- Joins a robot arm's round foot to the square head of its lifting column.
- Datum: top of the head, column's axis.
- Head: 200 mm square, 14 mm thick. M12 threads on a 160 mm square, for class 10.9 screws tightened to 45 kN on hardened washers Ø24; 6 mm dowels stand up at (±50, 85).
- Foot, above: Ø188, with a pilot Ø120 that reaches 4 mm down. Eight M8 threads, open downward, on Ø146, the first at 22.5°; a hole for a 6 mm dowel at (0, 73). A service socket on its +x side, 90 mm wide, reaches down to 22 mm above the head.
- Valve box: two lugs rest 35 mm above the head and take M5 screws at (±57, −92). Its cables reach the foot along y.
- Peak loads: 1,534 N m bending, 1,147 N m about the column's axis.
- The foot is screwed to this part on the bench, before both go on the column.
- 120 a year, indoors.

Two bolt patterns meet here: M8 screws that enter from below, and M12 screws that must be driven from above once the foot is on. A plate between foot and head allows both.

I mill it from 6061-T6, 200 mm square to match the head. Under the foot it is 15 mm thick. Counterbores 8.5 mm deep hide the M8 heads and leave 6.5 mm of metal to clamp.

The four corners stand 20 mm higher. They give the valve box its seats at 35 mm, and the M12 screws a longer clamped length, which keeps their tension when the faces settle. Between the corners 94 mm stays open for the cables and, along x, for the service socket.

In bending, two M12 screws about 180 mm from the far edge take 1,534 / (2 × 0.18) = 4.3 kN each, far below their tightening force. The bore of 120.12 leaves the pilot 0.12 mm of play; the dowel has only about 0.02 in the foot's hole of 6.03. So the dowel places the foot along y, and the bore keeps its centre within 0.06 mm and its angle within 0.06°.

The model, in CadQuery:

```python
"""Arm plate."""

import cadquery as cq

PITCH = {5: 0.8}
CLEAR = {8: 9}
COUNTERBORE = {8: 15}
DOWEL_L = 12
DOWEL_TIGHT = 5.98
DOWEL_SLIP = 6.03
REGISTER = 0.12
COLUMN = 200
COLUMN_R = 8
HEAD_BOLTS = [(x, y) for x in (-80, 80) for y in (-80, 80)]
HEAD_DOWELS = [(-50, 85), (50, 85)]
TRAY_SCREWS = [(x, -92) for x in (-57, 57)]  # the box hangs on the arm plate by two ears, with screws of its own
ARM_PLATE_T = 15
FOOT_BORE = 128
FOOT_PCD = 146
CORNER_H, CORNER_GAP = 20, 94  # the plate's raised corners, and the room between them
FOOT_DOWEL = (0, FOOT_PCD / 2)
LARGE_NECK = 188


def tap(body, places, d, engaged):
    """A blind thread for a screw that goes in so far, with its core hole."""
    return (
        body.pushPoints(places).hole(d, engaged + 1.6 * PITCH[d])
        .pushPoints(places).hole(d - PITCH[d], engaged + 3.3 * PITCH[d])
    )


def make_arm_plate():
    bottom = cq.Workplane("XY")
    step = cq.Workplane("XY", origin=(0, 0, ARM_PLATE_T))
    top = cq.Workplane("XY", origin=(0, 0, ARM_PLATE_T + CORNER_H))

    # leaves the four corners standing
    room = (
        step.circle(LARGE_NECK / 2 + 0.5).extrude(CORNER_H)
        .union(step.rect(COLUMN, CORNER_GAP).extrude(CORNER_H))
        .union(step.rect(CORNER_GAP, COLUMN).extrude(CORNER_H))
    )
    plate = (
        bottom.box(COLUMN, COLUMN, ARM_PLATE_T + CORNER_H, centered=(True, True, False))
        .edges("|Z").fillet(COLUMN_R)
        .cut(room)
    )

    plate = tap(plate.copyWorkplane(top), TRAY_SCREWS, 5, 10)

    return (
        plate.copyWorkplane(bottom)
        .pushPoints(HEAD_BOLTS).circle(13 / 2).cutBlind(ARM_PLATE_T + CORNER_H)
        .pushPoints([FOOT_DOWEL]).circle(DOWEL_TIGHT / 2).cutBlind(ARM_PLATE_T)
        .pushPoints(HEAD_DOWELS).circle(DOWEL_SLIP / 2).cutBlind(DOWEL_L / 2 + 3)
        .polarArray(FOOT_PCD / 2, 22.5, 360, 8).circle(CLEAR[8] / 2).cutBlind(ARM_PLATE_T)
        .polarArray(FOOT_PCD / 2, 22.5, 360, 8).circle(COUNTERBORE[8] / 2).cutBlind(8.5)
        .pushPoints([(0, 0)]).circle((FOOT_BORE - 8 + REGISTER) / 2).cutBlind(ARM_PLATE_T)  # pilot of the foot
    )


result = make_arm_plate()
```
